A plate behind the dial carries a clock's works inside a steel drum of 91 bore. Back from the dial's rear face: the movement's front lies at 1.8, with an 8 mm centre boss and two screw ears 8.6 further back, 31 either side and 8 below centre; a 2.5 pivot pin stands 34 above centre, with a hammer's hub from 9.5; the rear cover, at 37.2, is screwed on at radius 38, at 60 degrees either side of 12 and at 170 by way of 9 o'clock; ears and cover take 2.2 tapping screws. Four M3 flange nuts (5.5 across flats, flange 8 x 0.8) lie on the bore at 29.5 degrees either side of 12, 12.5 back, and at 145 degrees, 5.5 back; they must not turn while studs are driven in, and foam in front presses the plate back on them. A ring in front has 1.4 ribs at 12 and 115 degrees either side to locate it; 100,000 a year.

So many supports in one piece call for an injection moulding, in ABS. The plate is 1.8 thick and 89.4 across, with a low rim behind it for stiffness.

Each nut gets a saddle, open to the rear and to the drum. The nut drops in from behind, its flange meets the steel, and the mould needs no side core there. The saddle's V floor rests on two flats of the nut and takes the foam's push; its cheeks hold two more flats against turning.

Three pillars reach the cover. They taper from 7.2 at the root to 5.2 and are cored from the front, so that they do not sink the dial's face. Bosses 8.6 high meet the movement's ears. The pivot boss stops 0.3 short of the hub and has a 2.58 hole with a lead-in. Three slots, 1.5 wide in the plate, take the ring's ribs.

The model, in FreeCAD:

```python
"""Chassis. The plate behind the dial. The foam presses its four saddles on the nuts of bell posts and feet; pillars carry the cover.

z runs back from the drum's front face, so the dial's rear face lies at 12.5; y points to 12 o'clock, x to 9 o'clock.
"""

from math import copysign, cos, radians, sin, tan
import FreeCAD as App
import Part
from FreeCAD import Vector

CASE_R = 46
CASE_DEPTH = 49.5
CASE_T = 0.5
BORE_R = CASE_R - CASE_T
STUD_L = 6
DIAL_Z = 12
DIAL_T = 0.5
KEYS, KEY_W = (-115, 0, 115), 1.4  # unevenly spaced, so that the ring fits the chassis one way only
BELL_ANGLE = 29.5
BELL_Z = 25
FOOT_ANGLE = 145
FOOT_Z = 18
WALL = 1.8
DRAFT = 0.6
PLAY = 0.2
ROOT_R = 0.45
PILOT = 1.7
BOSS_D = 4.6
BOSS_H = 6
PLATE_R, PLATE_Z = BORE_R - 0.8, DIAL_Z + DIAL_T
DECK = PLATE_Z + WALL
INNER = CASE_DEPTH + PLAY
BOSS_Z = INNER - BOSS_H
NUT_AF = 5.5
NUT_FLANGE_D = 8
NUT_FLANGE_T = 0.8
NUT_R = (BORE_R**2 - NUT_FLANGE_D**2 / 4) ** 0.5  # the flange bears on the drum itself
SADDLE_R, SADDLE_W, SADDLE_T = NUT_R - NUT_FLANGE_T - PLAY, 9.6, 2.2
STUDS = [(s * a, z) for a, z in ((BELL_ANGLE, BELL_Z), (FOOT_ANGLE, FOOT_Z)) for s in (-1, 1)]
PILLAR_R = 38
PILLARS = [(PILLAR_R * sin(radians(a)), PILLAR_R * cos(radians(a))) for a in (-60, 60, 170)]
MOVEMENT_BOSS = 8
EARS = [(-31, -8), (31, -8)]
EAR_H = 8.6
PIVOT_Y = 34
PIVOT_D = 2.5
PIVOT_BOSS = 6
PIVOT_SLIP = 0.08
HUB_D = 6
HUB_FLOAT = 0.3
HUB_Z = BELL_Z - HUB_D / 2
ORIGIN, X_AXIS, Z_AXIS = Vector(0, 0, 0), Vector(1, 0, 0), Vector(0, 0, 1)


def spoke(angle, radius, depth):
    """A place on the drum, clockwise from 12, with z pointing outward and y to the front."""
    turn = App.Placement(ORIGIN, App.Rotation(Z_AXIS, angle))
    return turn * App.Placement(Vector(0, radius, depth), App.Rotation(X_AXIS, -90))


def turned(points):
    """A solid of revolution about z from corners (radius, z); a third size rounds the corner."""
    corners = [Vector(p[0], 0, p[1]) for p in points]
    edges, start = [], corners[0]
    for i in range(1, len(points)):
        corner = corners[i]
        if len(points[i]) == 3:
            radius = points[i][2]
            back = (corners[i - 1] - corner).normalize()
            ahead = (corners[(i + 1) % len(corners)] - corner).normalize()
            half = back.getAngle(ahead) / 2
            first = corner + back * (radius / tan(half))
            last = corner + ahead * (radius / tan(half))
            middle = corner + (back + ahead).normalize() * (radius / sin(half) - radius)
            edges.append(Part.LineSegment(start, first).toShape())
            edges.append(Part.Arc(first, middle, last).toShape())
            start = last
        else:
            edges.append(Part.LineSegment(start, corner).toShape())
            start = corner
    edges.append(Part.LineSegment(start, corners[0]).toShape())
    return Part.Face(Part.Wire(edges)).revolve(ORIGIN, Z_AXIS, 360)


def boss(z, height, d=BOSS_D, draft=1):
    """A drafted boss with a rounded root, rising by height from the face at z."""
    root, sunk = d / 2 + abs(height) * tan(radians(draft)), z - copysign(0.5, height)
    return turned([(0, sunk), (root + 0.6, sunk), (root + 0.6, z), (root, z, ROOT_R), (d / 2, z + height), (0, z + height)])


def pilot(z, depth):
    """A cored hole for a tapping screw, from its mouth at z."""
    return turned([(0, z), (PILOT / 2 + 0.03, z), (PILOT / 2 + 0.03 - abs(depth) * tan(radians(DRAFT)), z + depth), (0, z + depth)])


def pin_hole(mouth, floor, d, lead, length):
    """A seat for the pivot pin, with a lead-in of that width and length."""
    return turned([(0, mouth), (d / 2 + lead, mouth), (d / 2, mouth + copysign(length, floor - mouth)), (d / 2, floor), (0, floor)])


def nut_seat():
    """The room for a flange nut, open to the back and to the drum; the V floor bears on two flats, and the cheeks hold two more."""
    half, corner, r = NUT_AF / 2, NUT_AF / 2 / cos(radians(30)), NUT_FLANGE_D / 2 + PLAY
    side = [(half + 0.15, -5), (half + 0.05, (corner - 0.06) / 2)]
    outline = [*side, (0, corner), *[(-x, y) for x, y in side[::-1]], side[0]]
    nut = Part.Face(Part.makePolygon([Vector(x, y, 0) for x, y in outline])).extrude(Vector(0, 0, -STUD_L))
    a, b, c, d = Vector(r, 0, 0), Vector(-r, 0, 0), Vector(-r - 0.1, -5, 0), Vector(r + 0.1, -5, 0)
    rim = Part.Wire([
        Part.Arc(a, Vector(0, r, 0), b).toShape(),
        Part.LineSegment(b, c).toShape(),
        Part.LineSegment(c, d).toShape(),
        Part.LineSegment(d, a).toShape(),
    ])
    return nut.fuse(Part.Face(rim).extrude(Vector(0, 0, 2)))


def tapered(height, base, top):
    """A block on the XY plane; base and top each give half the width, then the near and far ends along -y."""
    (x, near, far), (top_x, top_near, top_far) = base, top
    wedge = Part.makeWedge(-x, 0, near, top_near, -top_x, x, height, far, top_far, top_x)
    return wedge.rotated(ORIGIN, X_AXIS, 90)


def saddle(height):
    """A drafted saddle at 12, with a gap for the nut between its cheeks."""
    half, gap = SADDLE_W / 2, (NUT_AF + 0.8) / 2
    draw = height * tan(radians(DRAFT))
    block = tapered(height, (half, 0, 5), (half - draw, draw, 5 - draw))
    # the gap widens to the back, round its two inner corners
    floor = tapered(height, (gap, SADDLE_T, 6), (gap, SADDLE_T - draw, 6))
    cheeks = tapered(height, (gap, SADDLE_T, 6), (gap + draw, SADDLE_T, 6))
    corner = Part.makeCone(0, draw, height, Vector(gap, -SADDLE_T, 0), Z_AXIS, 90)
    block = block.cut([floor, cheeks, corner, corner.mirror(ORIGIN, X_AXIS)])
    return block.translated(Vector(0, SADDLE_R - 0.03, DECK))


def key_slot():
    """A drafted slot at 12 for a key of the ring, narrowing to the front."""
    width, length, depth = KEY_W + PLAY, 4.6, WALL + 5
    draw = 2 * depth * tan(radians(DRAFT))
    sections = []
    for w, l, z in ((width, length, DECK + 4), (width - draw, length - draw, DECK + 4 - depth)):
        signs = ((-1, -1), (1, -1), (1, 1), (-1, 1), (-1, -1))
        sections.append(Part.makePolygon([Vector(i * w / 2, PLATE_R + j * l / 2, z) for i, j in signs]))
    return Part.makeLoft(sections, True, True)


pivot_top = HUB_Z - HUB_FLOAT
chassis = turned([(0, PLATE_Z), (PLATE_R, PLATE_Z), (PLATE_R - 0.1, DECK + 3), (PLATE_R - 1.4, DECK + 3), (PLATE_R - 1.5, DECK, ROOT_R), (0, DECK)])
chassis = chassis.rotated(ORIGIN, Z_AXIS, 90)  # the seam of the rim falls into the key slot at 12

for angle, z in STUDS:
    chassis = chassis.fuse(saddle(z + 3.5 - DECK).rotated(ORIGIN, Z_AXIS, angle))
    seat = nut_seat()
    seat.Placement = spoke(angle, SADDLE_R, z)
    chassis = chassis.cut(seat)

for angle in KEYS:
    chassis = chassis.cut(key_slot().rotated(ORIGIN, Z_AXIS, angle))

for x, y in PILLARS:
    place = Vector(x, y, 0)
    core = turned([(0, PLATE_Z), (2.2, PLATE_Z), (1.4, BOSS_Z), (0, BOSS_Z)])
    chassis = chassis.fuse(boss(DECK, INNER - DECK, 5.2, draft=1.6).translated(place))
    chassis = chassis.cut(core.translated(place))
    chassis = chassis.cut(pilot(INNER, -BOSS_H - 0.5).translated(place))

for x, y in EARS:
    place = Vector(x, y, 0)
    chassis = chassis.fuse(boss(DECK, EAR_H).translated(place))
    chassis = chassis.cut(pilot(DECK + EAR_H, -EAR_H).translated(place))

place = Vector(0, PIVOT_Y, 0)
chassis = chassis.fuse(boss(DECK, pivot_top - DECK, PIVOT_BOSS).translated(place))
chassis = chassis.cut(pin_hole(pivot_top, DECK, PIVOT_D + PIVOT_SLIP, 0.3, 0.6).translated(place))
chassis = chassis.cut(Part.makeCylinder(MOVEMENT_BOSS / 2 + 0.1, DECK + 1))

result = chassis.removeSplitter()
Part.show(result)
```
